The owner pulls this panel off a robot's dock to change the dust bag; fitted, it also closes the bag chamber. Measure sideways from the dock's middle, up from the floor, and forward from the rear shell's front edges. The panel fills the front between the bay at 120 mm and the top deck's rim at 288.6, flush with the deck: 320 wide, 38 forward, corners 38 in radius. The bay's roof and the deck have edges 3.1 mm inside that outline, just within the panel's lower and upper ends. The chamber's face leans back toward its foot: it is 24.7 forward at the mouth's top and 23.5 at the mouth's bottom. Its mouth spans -64 to 112 sideways and 140 to 260 up, with 8 mm corners. A lamp shines at 0, 271; a magnetic switch at -45, 271 needs a 6 x 1 magnet. A blocked bag puts 15 kPa on the mouth, 317 N inward. 200,000 are made yearly.

This is the face of the dock, so it is moulded in white ABS, 2.8 mm thick, as one shell that wraps round both front corners. Its inside clears the roof and the deck by 0.3 mm, which guides it on.

A collar on the back, 172 x 116 mm, reaches 6.7 mm into the chamber's mouth at the top and 5.5 mm at the bottom. It leaves 2 mm all round for a foam seal, whose friction also holds the panel, so there are no latches to break. The panel lies flush with the deck, the rear shell and the underside of the bay's roof, where fingers would find no hold. So two lips on its lower edge hang 6 mm into the bay, from 60 to 120 mm to each side of the middle, and fingertips pull them from behind. The docked robot's top stays 16 mm below them, and its higher turret passes between them.

At 15 kPa the flat field inside the collar bends with about 12 MPa, well within ABS. The whole panel bends too, but after 0.3 mm it bears on the edges of roof and deck, about 165 mm apart. Whether the seal stays tight then needs a test with a blocked bag.

A slot of 18 x 4.5 mm lets the lamp through, and a small ring seats the magnet. Slides form the square top and bottom edges, lips included.

CAD program (CadQuery, mm):

```python
"""Front panel. Pulls off forward by two lips on its lower edge; its collar is the bag chamber's door.
x runs sideways from the dock's middle and z up from the floor. The front faces -y, and the rear shell's front edges lie at y = -87."""

import math
import cadquery as cq

DRAFT = 0.6
DOCK_W = 320
DOCK_Y = (-125, 121)
DOCK_CORNERS = (38, 32)
TOWER_H = 290
DOCK_WALL = 2.8
DOCK_SEAM_Y = -87
SHELLS_TOP = TOWER_H - 1.5
BAY_Z = (15, 120)
LIGHT_Z = 271
LIGHT_SIZE = (18, 4.5)
DOOR_SENSOR_X = -45
CHAMBER_MOUTH = (-64, 112, 140, 260)
LIP_X = (60, 120)  # to each side of the middle
LIP_DROP = 6
LEAN = math.tan(math.radians(DRAFT))


def dock_plan(inset=0):
    """The tower from above: its sides lean in toward the rear by the draft."""
    front, back = DOCK_Y[0] + inset, DOCK_Y[1] - inset
    half = lambda y: DOCK_W / 2 - inset - (y - DOCK_SEAM_Y) * LEAN
    r_front, r_back = (r - inset for r in DOCK_CORNERS)
    corners = [(-half(front), front), (half(front), front), (half(back), back), (-half(back), back)]
    return (
        cq.Sketch()
        .polygon(corners + corners[:1])
        .vertices("<Y")
        .fillet(r_front)
        .reset()
        .vertices(">Y")
        .fillet(r_back)
        .reset()
    )


def tower(inset, low, top=SHELLS_TOP):
    return cq.Workplane("XY", origin=(0, 0, low)).placeSketch(dock_plan(inset)).extrude(top - low)


def door_collar(y, depth, grow=0):
    """The collar's block from y on, forward by depth; the draft narrows it on the way."""
    x0, x1, z0, z1 = CHAMBER_MOUTH
    grow -= 2
    profile = cq.Sketch().rect(x1 - x0 + 2 * grow, z1 - z0 + 2 * grow).vertices().fillet(8 + grow).reset()
    return (
        cq.Workplane("XZ", origin=((x0 + x1) / 2, y, (z0 + z1) / 2))
        .placeSketch(profile)
        .extrude(depth, taper=DRAFT)
    )


front = DOCK_Y[0]
rear = (
    cq.Workplane("XY")
    .box(340, 260, TOWER_H, centered=(True, False, False))
    .translate((0, DOCK_SEAM_Y - 0.3, 0))
)
light_slot = (
    cq.Workplane("XZ", origin=(0, front, LIGHT_Z))
    .rect(*LIGHT_SIZE)
    .extrude(-DOCK_WALL)
    .edges("|Y")
    .fillet(2.2)
)
# seat of the door's magnet
magnet_seat = (
    cq.Workplane("XZ", origin=(DOOR_SENSOR_X, front + 2, LIGHT_Z))
    .circle(8.4 / 2)
    .circle(6.1 / 2)
    .extrude(-(DOCK_WALL + 1.2 - 2))
)
# lips for the fingers
lip_middle = (LIP_X[0] + LIP_X[1]) / 2
lips = (
    cq.Workplane("XZ", origin=(0, front, BAY_Z[1] + (4 - LIP_DROP) / 2))
    .pushPoints([(lip_middle, 0), (-lip_middle, 0)])
    .rect(LIP_X[1] - LIP_X[0], LIP_DROP + 4)
    .extrude(-DOCK_WALL)
    .edges("|Y")
    .fillet(3)
)

result = (
    tower(0, BAY_Z[1])
    .cut(tower(DOCK_WALL, BAY_Z[1]))
    .cut(rear)
    .union(door_collar(front + 2, -18))
    .cut(door_collar(front + 20, 20 - DOCK_WALL, -1.6))
    .cut(light_slot)
    .union(magnet_seat)
    .union(lips)
)
```
